In a walking exoskeleton the left shoe stands on a metal foot plate with a force film on it. This layer lies between film and tread. Datum: plate top below the ankle; x forward, y outward, z up.

- Plate: its front part spans y = −140 to −22 and ends at x = 205. The toe turns up 8° from x = 118, on an 80 mm radius.
- Film zones, 40 mm across, at (−28, −81) and (95, −81): the shoe's whole load must pass through the layers above the film.
- Two binding tabs, 76 mm wide and centred on x = 39, lie on the plate: one from y = −103 inward, one from y = −59 outward.
- A heel stop's foot begins at x = −58 and runs back.
- Rivet heads rise up to 5.4 mm.
- A 1.5 mm rubber tread is glued on top.
- Load 1.2 kN; 100 a year.

If the shoe touched a rivet, part of the load would bypass the film. The bed therefore has to lift the tread above every head. With 6 mm of cork and the 1.5 mm tread the shoe stands at 7.5 mm, 2.1 mm above the highest rivet.

Cork is light and comes as sheet. It is cut flat by laser and shaped over a form to follow the toe's 8° rise.

The outline follows the plate in front and stops at x = −56, 2 mm short of the heel stop. Two cut-outs, 77 mm long, clear the binding tabs by 0.5 mm. They leave a waist 43 mm wide, from y = −102.5 to −59.5, so both film zones stay fully covered.

CAD program (build123d, mm):

```python
"""Left footbed."""

import math
from collections import namedtuple
from build123d import *

SOLE_T = 4
FOOT_PLATE_T = 6
FOOTBED_T = 6
TOE_X = 118
TOE_SPRING = 8
TOE_R = 90
PLATE_TOP = SOLE_T + FOOT_PLATE_T
FOREFOOT = [(100, 22, 20), (205, 22, 56), (205, 140, 56), (95, 140, 100), (45, 132, 100)]
TREAD_OUTLINE = [(-56, 125, 4), (-56, 34, 4), (76, 34, 20), *FOREFOOT]
FLAP_X = 39
FLAP_TABS = (103, 59)
Sheet = namedtuple("Sheet", "blank thickness bends")


def outline(corners):
    """The face inside the corners."""
    points, bits = [Vector(c[0], c[1]) for c in corners], []
    for k, (corner, p) in enumerate(zip(corners, points)):
        if len(corner) < 3 or not corner[2]:
            bits.append((p, None, p))
            continue
        a, b = (points[k - 1] - p).normalized(), (points[(k + 1) % len(points)] - p).normalized()
        half = math.acos(a.dot(b)) / 2
        reach = corner[2] / math.tan(half)
        bits.append((p + a * reach, p + (a + b).normalized() * (corner[2] / math.sin(half) - corner[2]), p + b * reach))
    edges = []
    for (start, middle, end), (onward, _, _) in zip(bits, bits[1:] + bits[:1]):
        if middle is not None:
            edges.append(Edge.make_three_point_arc(start, middle, end))
        if (onward - end).length > 1e-6:
            edges.append(Edge.make_line(end, onward))
    return Face(Wire(edges))


def rect(x0, x1, y0, y1, r=0):
    return outline([(x0, y0, r), (x1, y0, r), (x1, y1, r), (x0, y1, r)])


def panel(width, height, r=0, at=(0, 0)):
    return rect(at[0] - width / 2, at[0] + width / 2, at[1] - height / 2, at[1] + height / 2, r)


def slab(sketch, low, high, mode=Mode.ADD, on=Plane.XY):
    """Extrudes one sketch or several between two heights over a plane."""
    faces = [on.offset(min(low, high)) * f for s in (sketch if isinstance(sketch, list) else [sketch]) for f in s.faces()]
    extrude(faces, amount=abs(high - low), dir=on.z_dir, mode=mode)


def k_factor(thickness, radius):
    return 0.38 if radius <= thickness else 0.43 if radius <= 3 * thickness else 0.5


def allowance(thickness, angle, radius):
    return math.radians(abs(angle)) * (radius + k_factor(thickness, radius) * thickness)


def after_bends(thickness, bends):
    """Where the flat beyond these bends comes to lie."""
    place = Location()
    for start, angle, radius in bends:
        height = thickness + radius if angle > 0 else -radius
        place = place * Pos(start, 0, height) * Rot(0, -angle, 0) * Pos(-start - allowance(thickness, angle, radius), 0, -height)
    return place


def folded(sheet):
    """A blank bent about lines along y: flats are extruded, bends revolved."""
    blank, t, bends = sheet
    box = blank.bounding_box()
    with BuildPart() as p:
        x = box.min.X
        for k, (start, angle, radius) in enumerate([*bends, (box.max.X, 0, 0)]):
            place = after_bends(t, bends[:k])
            if start - x > 0.001:
                slab(blank & rect(x, start, box.min.Y - 1, box.max.Y + 1), 0, t, on=Plane(place))
            x = start + allowance(t, angle, radius)
            if angle:
                hinge = Axis((start, 0, t + radius if angle > 0 else -radius), (0, -angle, 0)).located(place)
                for strip in (blank & rect(start + 0.01, x - 0.01, box.min.Y - 1, box.max.Y + 1)).faces():
                    across = strip.bounding_box()
                    revolve(place * (Plane.YZ.offset(start) * rect(across.min.Y, across.max.Y, 0, t)), hinge, abs(angle))
    return p.part


def toe_bend(top):
    return [(TOE_X, TOE_SPRING, TOE_R - top)]


def under_shoe():
    return outline(TREAD_OUTLINE) - [panel(77, 50, 2, (FLAP_X, tab + way * 24.5)) for tab, way in zip(FLAP_TABS, (1, -1))]


def flat_right_footbed():
    """Lifts the tread 2 mm above the highest rivet, so that the shoe bears only on it and the film beneath"""
    return Sheet(under_shoe(), FOOTBED_T, toe_bend(PLATE_TOP + FOOTBED_T))


def make_right_footbed():
    return folded(flat_right_footbed())


part = make_right_footbed()

result = mirror(part, Plane.XZ)
```
